The right one of two cupboard doors under a laboratory workstation; it also carries the lock. Positions are to the right of the cupboard's middle (x) and above its base (z).
- The opening runs from the middle to x 386 and up to z 627. The left door ends 2 mm short of the middle.
- Two hinges have their pins at x 384.5, 4 mm before the front, centred at z 47 and 567. Their leaves are 54 mm high and reach 18 mm behind the front.
- A 40 N magnet meets the door's rear at x 40, z 607, 1.2 mm behind the front.
- A weld-on handle sits at x 36, z 515.
- The lock's 19 mm barrel has flats 16 mm apart, at x 107, z 583. Its cam turns up behind the head rail over the opening, 21.2 mm behind the front.
- Opens 100 degrees, with under 80 N.
- 100 a year.

The magnet grips the door itself, so the sheet must be magnetic. Stainless steel 430 is; the common grade 304 hardly is, and would need a separate striker plate.

The door is a pan, 381 x 623 mm, laser cut from 1.2 mm sheet with all four edges folded 20 mm back. The folds stiffen the thin panel. The one on the right gives the hinge leaves a face to be welded to. At 20 mm they also pass 1.2 mm in front of the lock's cam, which swings up behind the head rail.

Gaps are 2 mm to the cupboard's middle, 3 mm at the top and 3 mm at the hinges.

The lock's hole is 19.2 mm across with flats 16.2 mm apart, so the barrel can't turn with the key. Handle and magnet stand almost equally far from the hinge: 40 x 344.5 / 348.5 = 40 N opens the door.

The model, in CadQuery:

```python
"""Right door, lying on its front.

The origin is the middle of the door's front face, at x 192.5, z 312.5 in the cupboard.
Seen from the front, x runs to the left and y up; z runs back into the cupboard.
"""

import cadquery as cq

CUP_W = 866
SHEET = 1.2
STILE = 47
LIP = 20
CUP_DOOR_W = 381
CUP_DOOR_H = 623
HINGE_GAP = 3
CUP_HINGE_X = CUP_W / 2 - STILE - HINGE_GAP / 2
CAM_LOCK = (107, 583)


def channel(width, leg, t, length):
    """Sheet bent up at both ends of its width."""
    inside = (
        cq.Workplane("XY", origin=(0, 0, t))
        .box(width - 2 * t, length, leg, centered=(True, True, False))
        .edges("|Y and <Z")
        .fillet(t)
    )
    return (
        cq.Workplane("XY")
        .box(width, length, leg, centered=(True, True, False))
        .edges("|Y and <Z")
        .fillet(2 * t)
        .cut(inside)
    )


def pan(w, h, lip, t=SHEET):
    sides = channel(w, lip, t, h - 4 * t - 1)
    ends = channel(h, lip, t, w - 4 * t - 1).rotate((0, 0, 0), (0, 0, 1), 90)
    return sides.union(ends)


CUP_DOOR_X, CUP_DOOR_Z = CUP_HINGE_X - (HINGE_GAP + CUP_DOOR_W) / 2, 1 + CUP_DOOR_H / 2

# cam lock's 19 x 16 double flat
cam_hole = (
    cq.Workplane("XY")
    .circle(9.6)
    .extrude(SHEET)
    .intersect(cq.Workplane("XY").rect(16.2, 20).extrude(SHEET))
    .translate((CUP_DOOR_X - CAM_LOCK[0], CAM_LOCK[1] - CUP_DOOR_Z, 0))
)

result = pan(CUP_DOOR_W, CUP_DOOR_H, LIP).cut(cam_hole)
```
